The backup cells of a robot arm sit behind a small screwed hatch, and the utility's fitters open it about once a year. Your part is the seal under that hatch.

The hatch has a recess 84 × 48 mm, 2 mm deep, with 4 mm corners. Its rim lands metal to metal on a flat plate, so the gap is always 2 mm. Centred under the recess, the plate has a window 62 × 38 mm, also with 4 mm corners, which must stay open. Four M3 screws pass through the sealed area at ±38 and ±18 mm from the centre, into blind nuts pressed into the plate, which are closed at their inner ends. The plate is 3 mm thick, and the screws can't pull hard, so the seal has to be soft. It must hold out water at 1 m depth for half an hour, and be reusable after opening. One per arm, 400 a year.

With the gap fixed at 2 mm by the metal rim, the thickness and the stuff decide the squeeze. I take closed-cell foam 3 mm thick, so it is always compressed by a third, however hard the fitter tightens. Solid rubber squeezed that far would bow the hatch and plate; the foam presses with an estimated 170 N, over four screws.

The outline fills the recess, so the recess walls hold the gasket in place while the hatch is offered up. The inside is cut to the window. That leaves a band 11 mm wide at the ends and 5 mm along the long sides.

The screws pass through it in 3.4 mm holes near the corners, so foam surrounds each one and keeps water that comes down its shank from spreading to the window. The holes are 0.4 mm wider than the screws, so the foam doesn't seal the shank itself: the blind nuts shut the way on through the plate. It is die cut from sheet in one stroke, with no joint in the ring to leak. Sealing at 1 m is still to be tested.

The model, in FreeCAD:

```python
"""Hatch gasket."""

import FreeCAD as App
import Part
from FreeCAD import Vector


def box(x0, x1, y0, y1, r, height):
    body = Part.makeBox(x1 - x0, y1 - y0, height, Vector(x0, y0, 0))
    corners = [e for e in body.Edges if e.BoundBox.ZLength > height / 2]
    return body.makeFillet(r, corners)


def four(x, y):
    return [(x, y), (-x, y), (-x, -y), (x, -y)]


CLEARANCE = {3: 3.4, 4: 4.5, 5: 5.5, 6: 6.6, 10: 11}
rim = 2
thickness = 3
spots = four(38, 18)
d = CLEARANCE[3]

sheet = box(-44 + rim, 44 - rim, -26 + rim, 26 - rim, 6 - rim, thickness)
window = box(-31, 31, -19, 19, 4, thickness)
holes = [Part.makeCylinder(d / 2, thickness, Vector(x, y, 0)) for x, y in spots]

result = sheet.cut([window] + holes)
Part.show(result)
```
